Two small gripper jaws share one pivot and need a spring that pushes them apart whenever the closing pull is released. About 0.8 N·mm on each jaw is wanted when open; more than about 2 N·mm when shut would eat into the grip.

Measured from the pivot axis:
- An arbor of 1.8 mm diameter lies on the pivot, between two jaw hubs whose inner faces are 1.29 mm apart.
- The fork's floor is 1.35 mm behind.
- Ahead, each jaw offers a flat underside from 1.32 mm to its teeth. They begin at 1.8 mm in one half of its width and at 1.57 mm in the other; the two jaws' longer flats lie on opposite sides, the upper jaw's on the left as seen from the pivot toward the tips. The flats lie 0.28 mm back from the plane in which the jaws meet.
- Each jaw turns from 30° open to shut.

The spring works in blood and is steamed at 134 °C between uses. We build 40 grippers a year, with one spring in each.

A torsion spring round the arbor uses the only free room and pushes both jaws alike. I coil it from 0.25 mm hard 301 wire, which resists steam, and stress relieve it.

Under the open jaws the mean diameter is 2.2 mm, so the coil is 2.45 mm outside and clears the fork's floor by 0.12 mm. It has 3.7 close right-hand turns, 1.2 mm long between the hubs. Shutting the jaws winds it up by 60°. The inside then shrinks from 1.95 to about 1.86 mm, still free of the arbor.

The rate is about 1.3 N·mm per radian. It is formed with 35° of extra spread and a mean diameter of 2.26 mm, which fitting winds down to 2.2; coiled to 2.2 mm, it would close on the arbor when shut. So formed, it gives 0.8 N·mm open and a little over 2 shut. The bending stress at the inside of the coil, where its curvature adds a tenth, is then 1.1 × 32 × 2.1 / (π × 0.25³) = 1,500 MPa, which only hard spring wire stands; its life is to be tested.

Each leg leaves the coil by a 0.4 mm bend and ends 1.72 mm ahead, under the jaw's longer flat and short of its teeth. A left-hand coil would put the legs against the teeth. The 0.25 mm wire fits the 0.28 mm under each shut jaw.

The part in CadQuery (millimetres):

```python
"""Jaw spring, drawn as it sits under the open jaws, not as it is coiled."""

import math
import cadquery as cq

JAW_OPEN = 30
JAW_FLOOR = 0.28
SPRING_WIRE, SPRING_R, SPRING_PITCH, SPRING_TURNS, SPRING_BEND, SPRING_REACH = 0.25, 1.1, 0.255, 4, 0.4, 1.72  # 0.8 N mm open, 2.1 shut


def polar(radius, angle):
    return radius * math.cos(math.radians(angle)), radius * math.sin(math.radians(angle))


def spring_form():
    """The jaw spring as it sits: where its coil starts (degrees from x), how far it winds, its first bend and its straight legs."""
    lift = JAW_FLOOR - SPRING_WIRE / 2 + SPRING_BEND
    lean = math.degrees(math.asin(lift / (SPRING_R + SPRING_BEND)))
    leg = SPRING_REACH - (SPRING_R + SPRING_BEND) * math.cos(math.radians(lean))
    return JAW_OPEN + lean, SPRING_TURNS * 360 - 2 * (JAW_OPEN + lean), 90 - lean, leg


def spring_tips():
    """The ends of the spring's legs, each under the root of a jaw."""
    rise = spring_form()[1] / 360 * SPRING_PITCH
    tip = cq.Vector(*polar(SPRING_REACH, JAW_OPEN)) + cq.Vector(*polar(JAW_FLOOR - SPRING_WIRE / 2, JAW_OPEN + 90))
    return cq.Vector(tip.x, tip.y, 0), cq.Vector(tip.x, -tip.y, rise)


start, _, _, leg = spring_form()
tips = spring_tips()

turns = cq.Wire.makeHelix(SPRING_PITCH, tips[1].z, SPRING_R).rotate(
    cq.Vector(0, 0, 0), cq.Vector(0, 0, 1), start
).Edges()[0]
edges = [turns]
for tip, side, end in zip(tips, (1, -1), (0, 1)):
    knee = tip - cq.Vector(*polar(leg, side * JAW_OPEN))
    edges.append(cq.Edge.makeTangentArc(turns.positionAt(end), turns.tangentAt(end) * -side, knee))
    edges.append(cq.Edge.makeLine(knee, tip))
wire = cq.Wire.combine(edges, 1e-6)[0]

result = (
    cq.Workplane(cq.Plane(origin=tips[0], normal=cq.Vector(*polar(1, JAW_OPEN))))
    .circle(SPRING_WIRE / 2)
    .sweep(cq.Workplane(obj=wire), isFrenet=False, transition="transformed")
)
```
